This link of a robot arm joins a roll joint to a wrist whose mounting spigot is parallel to the roll axis but 185 mm to one side. Measure from the roll joint's seam. The joint offers a Ø89.9 spigot 15 mm high, with an O-ring in its chamfered rim, twelve conical screw seats round it at 8.2 mm and a 4 mm pin at 4 mm, on the side toward the wrist. A steel seam ring 0.6 mm thick goes round the link there and hides the screws. The wrist's Ø67.85 spigot has its root at 534 mm, points back 20 mm, and has six radial M4 threads 10 mm from the root. A 20 kg payload acts 750 mm from the seam, on the roll axis. A cable bundle passes inside. The arm must be sealed to IP54; 150 a year.

A hollow, curved link with a round socket at each end suits a cored sand casting. Bent tube would need two machined ends welded on, and a permanent die is too dear for 150 a year. I choose A356, heat-treated and painted.

The body swings over in a smooth S and tapers from Ø116 to Ø78, then ends at Ø80 round the wrist's spigot. Its wall is 6 mm measured across the roll axis, and about 5 mm square to the surface where it leans most. At 295 mm the payload bends it with 196 N × 0.455 m = 89 N·m; the Ø86 section there sees about 3 MPa. So the wall is set by casting and stiffness, not strength.

The first socket is bored Ø90, with twelve radial M6 threads at 8.5 mm. They lie 0.3 mm beyond the conical seats, so their screws wedge in and draw the link's shoulder down onto the O-ring. A slot clocks it on the pin. The far socket is Ø68 with six countersunk holes. The wrist's spigot is bonded into it and its screws go in with thread locker, which seals this end.

CAD program (build123d, mm):

```python
"""Forearm."""

import math
from functools import cache
from build123d import *

class Sizes:
    """A group of named sizes."""

    def __init__(self, **sizes):
        self.__dict__.update(sizes)


FOREARM = 734
HAND = 121
ROLL_X = -10
J5_SEAM_X = -116
FOREARM_END_X = -195
J4_SEAM, J6_SEAM = 105, 72  # from the elbow axis and from the wrist centre
SEAM_R = {1: 93, 2: 104, 3: 71, 4: 58, 5: 46, 6: 44}
SEAM_GAP = 0.5
BAND_T = 0.6
PITCH = {2: 0.4, 2.5: 0.45, 3: 0.5, 4: 0.7, 5: 0.8, 6: 1, 8: 1.25, 10: 1.5, 12: 1.75, 24: 3}
CLEAR = {2: 2.4, 2.5: 2.9, 3: 3.4, 4: 4.5, 5: 5.5, 6: 6.6, 8: 9, 10: 11, 12: 13.5}
BOARD_T = 1.6
BIG_ENCODER = Sizes(name="L", d=80, bore=23, circle=72, screw=3, pillar=8, motor_ring=(28.5, 41), output_ring=(50, 64), readers={"MOTOR": (17.08, "nonius"), "OUT": (28.76, "master")}, plug_r=36.4)
SMALL_ENCODER = Sizes(name="S", d=51, bore=14, circle=44, screw=2.5, pillar=7, motor_ring=(20, 34), output_ring=(20, 34), readers={"MOTOR": (13.48, "master"), "OUT": (13.48, "master")}, plug_r=21.2)
ENCODER_ANGLE = 270
SPACER = 5
READER_GAP = 1.3
RING_T = 1.5
LARGE_DRIVER = Sizes(name="L", d=144, encoder=BIG_ENCODER, bore=20, notch_r=60, lead_r=65, bundles=(6.4, 6.4), rise={"brake": 8, "sensor": 7, "encoder": 7},
                     plugs={"bus in": (20.5, 0), "bus out": (52, 225), "motor": (46, 124), "brake": (52, 315), "sensor": (20, 75), "encoder": (52, ENCODER_ANGLE)},
                     lying={"bus in": (0, 28, 21), "bus out": (45, 28, 21), "motor": (30, 33, 11.4)},
                     notches={"bus in": (0, 16), "motor": (80, 20), "brake": (315, 8), "encoder": (ENCODER_ANGLE, 8)})
MEDIUM_DRIVER = Sizes(name="M", d=93, encoder=BIG_ENCODER, bore=20, notch_r=41, lead_r=45, bundles=(6.4, 4.2), rise={"bus in": 24, "bus out": 16, "motor": 17, "brake": 8, "sensor": 7, "encoder": 7},
                      plugs={"bus in": (22, 0), "bus out": (18, 240), "motor": (16, 120), "brake": (33, 222), "sensor": (20, 60), "encoder": (34, ENCODER_ANGLE)}, lying={},
                      notches={"bus in": (0, 14), "motor": (120, 14), "brake": (222, 8), "encoder": (ENCODER_ANGLE, 8)})
SMALL_DRIVER = Sizes(name="S", d=64, encoder=SMALL_ENCODER, bore=12, notch_r=26.5, lead_r=29.6, bundles=(4.2, 4.2), rise={"bus in": 16, "bus out": 16, "motor": 10, "brake": 8, "sensor": 7, "encoder": 7},
                     plugs={"bus in": (14, 0), "bus out": (12.5, 228), "motor": (11.5, 120), "brake": (22.5, 222), "sensor": (15.2, 56), "encoder": (22.5, ENCODER_ANGLE)}, lying={},
                     notches={"bus in": (0, 10), "motor": (120, 8), "brake": (222, 7), "encoder": (ENCODER_ANGLE, 7)})
PILOT = 1.5
LINK_KEY = Sizes(d=4, length=6, depth=4, z=4, slot=5)


class Cartridge(Sizes):
    """One size of joint drive. Its stations are depths behind the seam; drive is the size whose motor, gear and brake it has."""

    def __init__(self, **sizes):
        super().__init__(**{"drive": self} | sizes)
        self.heads_at = 1 + self.mount  # the mounting screws bear on the retainer here
        self.case_at = self.roller_at + PILOT
        self.roller_end = self.roller_at + self.roller_w
        self.cup_at = self.sensor_at + self.sensor_t
        self.cup_end = self.cup_at + self.cup_l
        self.plate_at = self.cup_end - PILOT
        self.spline_at = self.plate_at - self.spline_w
        self.tube_seal_at = self.spline_at - self.tube_seal_w - 0.5
        self.front_at = self.cup_end + 2.5 + self.shaft_seal_w  # front rotor bearing
        self.housing_at = self.plate_at + self.plate_t
        self.stack_at = self.front_at + self.ball_w + 3
        self.stack_end = self.stack_at + self.stack_l
        self.rear_at = self.stack_end + self.winding + 1.5  # rear rotor bearing
        self.brake_at = self.rear_at + self.ball_w + 2.5
        self.brake_end = self.brake_at + self.brake_l
        self.encoder_at = self.brake_end + SPACER  # the motor's ring turns before this board, the output's behind it
        self.motor_ring_at = self.encoder_at - READER_GAP - RING_T
        self.hub_end = self.motor_ring_at + 1
        self.shaft_end = self.hub_end - self.tube_ball_w - 0.8
        self.ring_at = self.encoder_at + BOARD_T + READER_GAP
        self.ring_end = self.ring_at + RING_T + 1
        self.driver_at = self.encoder_at + BOARD_T + self.driver.encoder.pillar
        self.gauge_at = (self.hub_d / 2 + 1.5, (self.spoke + self.slit) / 4)  # at the root of a spoke, beside its slit
        self.tube_z = self.drive.pocket_z - BOARD_T - 1.2
        self.spigot_h = self.band + 3
        self.radial_z = self.band - self.radial / 2 - 0.5


BIG_SHAFT = dict(shaft=30, shaft_bore=23, seat=28, flat=1, middle=33.5, ball="ball bearing 6806-2RS 30x42x7", ball_d=42, ball_w=7, land=37, waves=5,
                 shaft_seal=40, shaft_seal_w=4, tube=20, tube_bore=18, tube_seal_w=4, tube_ball="ball bearing 6704-2RS 20x27x4", tube_ball_d=27, tube_ball_w=4,
                 square=(31, 37), winding=6, lead_hole=9, lead_r=22, ratio=160)
LARGE = Cartridge(name="L", joints=(1, 2), gear=45, play=0.13, band=14, spigot=150, pocket=126, pocket_z=4.5, web_at=5, neck=130, seal=145, seal_w=7, radial=8, count=12,
                  flange=177, seat_at=31, mount=6, mount_circle=166, mount_l=35, retainer_l=12, body=150, case_bore=125, stack=6, stack_circle=136, stack_screw_l=45,
                  roller="SX011824", roller_at=10, roller_d=150, race=135, roller_bore=120, roller_w=16, ledge=140, rim=8, rim_circle=108, rim_l=35, rim_bore=92,
                  sensor_at=17, sensor_t=13, hub_d=70, hub_bore=30, hub=10, hub_circle=54, hub_l=16, spoke=18, slit=5, cup_d=114, cup_l=57, spline_w=19,
                  plate_t=8, housing_t=7, housing_d=122, stator=115, magnet=74, stack_l=22, brake_d=86, brake_l=16, brake_screw=4, brake_screw_l=25,
                  motor_nm=5.8, watts=1500, brake_nm=7, rated=690, peak=1100, driver=LARGE_DRIVER,
                  grams=dict(stator=1250, rotor=560, cam=800, cup=310, spline=1000, roller=370, brake=590, disc=70), **BIG_SHAFT)
MEDIUM = Cartridge(name="M", joints=(3,), gear=32, play=0.11, band=12, spigot=110, pocket=92, pocket_z=4, web_at=4, neck=95, seal=110, seal_w=5, radial=6, count=16,
                   flange=132, seat_at=23, mount=4, mount_circle=123, mount_l=25, retainer_l=10, body=112, case_bore=90, stack=4, stack_circle=98, stack_screw_l=35,
                   roller="SX011818", roller_at=7, roller_d=115, race=102, roller_bore=90, roller_w=13, ledge=106, rim=5, rim_circle=78, rim_l=25, rim_bore=65,
                   sensor_at=15, sensor_t=9, hub_d=53, hub_bore=27, hub=8, hub_circle=40, hub_l=12, spoke=13, slit=3, cup_d=82, cup_l=42, spline_w=14,
                   plate_t=7, housing_t=6, housing_d=90, stator=85, magnet=52, stack_l=18, brake_d=82, brake_l=14, brake_screw=4, brake_screw_l=20,
                   motor_nm=2.3, watts=750, brake_nm=3, rated=270, peak=480, driver=MEDIUM_DRIVER,
                   grams=dict(stator=620, rotor=165, cam=300, cup=150, spline=440, roller=190, brake=380, disc=45), **BIG_SHAFT)
SMALL = Cartridge(name="S", joints=(5, 6), gear=20, play=0.09, band=9, spigot=68, pocket=54, pocket_z=3, web_at=4, neck=53, seal=62, seal_w=4, radial=5, count=8,
                  flange=82, seat_at=18, mount=3, mount_circle=76, mount_l=20, retainer_l=10, body=69, case_bore=54, stack=3, stack_circle=60, stack_screw_l=25,
                  roller="RA5008", roller_at=7, roller_d=66, race=57, roller_bore=50, roller_w=8, ledge=60, rim=3, rim_circle=44.5, rim_l=25, rim_bore=38,
                  sensor_at=13, sensor_t=7, hub_d=29, hub_bore=15, hub=4, hub_circle=22, hub_l=10, spoke=8, slit=2, cup_d=50, cup_l=29, spline_w=8,
                  plate_t=6, housing_t=4, housing_d=54, stator=50, magnet=30, stack_l=20, brake_d=52, brake_l=12, brake_screw=3, brake_screw_l=16,
                  motor_nm=0.75, watts=250, brake_nm=1, rated=55, peak=105, driver=SMALL_DRIVER,
                  grams=dict(stator=200, rotor=58, cam=68, cup=62, spline=110, roller=40, brake=115, disc=14),
                  shaft=17, shaft_bore=13, seat=16, flat=0.5, middle=19.5, ball="BEARING 6803", ball_d=26, ball_w=5, land=22, waves=3,
                  shaft_seal=25, shaft_seal_w=3, tube=12, tube_bore=10, tube_seal_w=3, tube_ball="ball bearing 6701-2RS 12x18x4", tube_ball_d=18, tube_ball_w=4,
                  square=(19, 23), winding=4, lead_hole=7, lead_r=13.5, ratio=100)
ROLL = Cartridge(**vars(SMALL) | dict(name="R", joints=(4,), play=0.11, band=12, spigot=90, pocket=74, pocket_z=4, neck=75, seal=85, radial=6, count=12,
                                      flange=110, seat_at=21, mount=4, mount_circle=102, mount_l=25, body=94,
                                      roller="SX011814", roller_d=90, race=80, roller_bore=70, roller_w=10, ledge=83, rim=4, rim_circle=62, grams=dict(roller=90)))
SIZE = {j: c for c in (LARGE, MEDIUM, ROLL, SMALL) for j in c.joints}
WRIST = Sizes(joint=5, wall=5, barrel=[(0, SEAM_R[5]), (35, 54), (80, 57), (130, 50), (172, 35)], crown=5, edge=12, split=136, rebate=42, blend=4, collar=None, flank=None,
              neck=[(0, 77, 50, 47), (45, 77, 51, 46), (72, 78, 45, 43), (95, J5_SEAM_X - FOREARM_END_X, 40, 40)],
              on=None, spigot=Sizes(d=68, play=0.15, length=20, bore=52, screw=4, screw_l=12, count=6, at=10, outer=80))
FOREARM_L = FOREARM - J4_SEAM - WRIST.neck[-1][0]
FOREARM_STEP = ROLL_X - FOREARM_END_X
FOREARM_ROWS = [(ROLL.band, 0, SEAM_R[4]), (50, 2, 57), (120, 14, 54), (200, 42, 49), (295, 92, 43), (390, 146, 39),
                (460, 175, 39), (505, FOREARM_STEP - 1, 40), (FOREARM_L, FOREARM_STEP, 40)]  # (length, sideways step, radius)
FOREARM_WALL = 6
TOOL = Sizes(d=82, face=HAND - J6_SEAM, rim=63, rim_h=6, recess=31.5, recess_h=6, circle=50, room=60, floor=36, board_d=56, board_circle=42, spacer=4, socket_z=19, plug_r=16)
DOWN = (Align.CENTER, Align.CENTER, Align.MAX)


def chamfered(corners):
    """An outline (r, z) in which each corner that has a third number is chamfered by it."""
    points = []
    for before, corner, after in zip(corners[-1:] + corners, corners, corners[1:] + corners[:1]):
        if len(corner) == 2:
            points.append(corner)
            continue
        for other in (before, after):
            share = corner[2] / math.dist(corner[:2], other[:2])
            points.append((corner[0] + (other[0] - corner[0]) * share, corner[1] + (other[1] - corner[1]) * share))
    return points


def half_section(corners):
    """The sketch of a turned outline, to be revolved about Z."""
    with BuildSketch(Plane.XZ) as sketch:
        with BuildLine():
            Polyline(chamfered(corners), close=True)
        make_face()
    return sketch.sketch


def radial_places(r, count, z, start=0):
    """Places round a cylinder, their z pointing outward."""
    return [Rot(0, 0, start + k * 360 / count) * Pos(r, 0, z) * Rot(0, 90, 0) for k in range(count)]


def plain(places, d, depth, sink=0, ream=False, flat=False):
    return Sizes(places=places, d=d, depth=depth, sink=sink, ream=ream, flat=flat, tap=0, pitch=0, thread=0)


def tapped(places, d, thread, through=False):
    """Tapped holes; blind ones are drilled three pitches deeper than their thread."""
    depth = thread if through else thread + 3 * PITCH[d]
    return Sizes(places=places, d=round(d - PITCH[d], 2), depth=depth, sink=0, ream=False, flat=False, tap=d, pitch=PITCH[d], thread=thread)


def countersunk(places, d, depth):
    return plain(places, CLEAR[d], depth, sink=2.24 * d + 0.6)


def drill(*sets):
    """Cuts sets of holes in the piece that is being built."""
    for holes in sets:
        with Locations(*holes.places):
            Cylinder(holes.d / 2, holes.depth, align=DOWN, mode=Mode.SUBTRACT)
            if holes.tap:
                Cylinder(holes.tap / 2, holes.thread, align=DOWN, mode=Mode.SUBTRACT)
            if holes.sink:
                with Locations((0, 0, 0.5)):
                    Cone(1, holes.sink / 2 + 0.5, holes.sink / 2 - 0.5, align=DOWN, mode=Mode.SUBTRACT)


def link_screw_places(c, r):
    return radial_places(r, c.count, c.radial_z, 180 / c.count)


def nose_outline(joint):
    """The end of a link that slips over a joint's output flange; the seam ring lies on it."""
    c = SIZE[joint]
    return [(0, SEAM_GAP), (SEAM_R[joint] - BAND_T, SEAM_GAP), (SEAM_R[joint] - BAND_T, c.band), (0, c.band)]


def socket_outline(joint):
    """The bore in that end, and the cable way behind its shoulder."""
    c = SIZE[joint]
    r = c.spigot / 2
    return [(0, 0), (r, 0), (r, c.spigot_h), (r - 5, c.spigot_h), (r - 5, c.spigot_h + 10), (0, c.spigot_h + 10)]


def nose_holes(joint, frame=Location()):
    c, r = SIZE[joint], (TOOL.d / 2 if joint == 6 else SEAM_R[joint]) - BAND_T
    return tapped([frame * p for p in link_screw_places(c, r)], c.radial, r - c.spigot / 2 + 0.5, through=True)


def key_slot_end(joint):
    """The middle of the round end of the slot that clocks a link on its flange's pin, at the slot's floor."""
    return Pos(SIZE[joint].spigot / 2 + 1, 0, LINK_KEY.z + LINK_KEY.slot / 2)


def key_slot(joint):
    with BuildPart() as slot:
        with BuildSketch(key_slot_end(joint)), Locations((-LINK_KEY.slot / 2, 0)):
            SlotCenterToCenter(LINK_KEY.slot, LINK_KEY.slot)
        extrude(amount=-LINK_KEY.z - LINK_KEY.slot / 2)
    return slot.part


FOREARM_END = Pos(FOREARM_STEP, 0, FOREARM_L)


@cache
def forearm_body(wall=0):
    """The forearm swings out so that the wrist's centre comes back onto the roll axis."""
    rows = FOREARM_ROWS
    if wall:
        rows = [(ROLL.spigot_h + 6, 0, rows[0][2] - 4), *rows[1:-2], (FOREARM_L - WRIST.spigot.length - 8, FOREARM_STEP - 1, WRIST.spigot.d / 2 + wall - 2)]
    with BuildPart() as body:
        for z, x, r in rows:
            with BuildSketch(Pos(x, 0, z)):
                Circle(r - wall)
        loft()
    return body.part


def forearm_end_holes():
    s = WRIST.spigot
    return countersunk([FOREARM_END * p for p in radial_places(s.outer / 2, s.count, -s.at)], s.screw, (s.outer - s.d) / 2 + 0.5)


s = WRIST.spigot
with BuildPart() as forearm:
    add(forearm_body())
    revolve(half_section(nose_outline(4)), Axis.Z)
    add(forearm_body(FOREARM_WALL), mode=Mode.SUBTRACT)
    revolve(half_section(socket_outline(4)), Axis.Z, mode=Mode.SUBTRACT)
    add(key_slot(4), mode=Mode.SUBTRACT)
    drill(plain([FOREARM_END], s.d, s.length + 1), plain([FOREARM_END], s.d - 8, s.length + 10), nose_holes(4), forearm_end_holes())

result = forearm.part
```
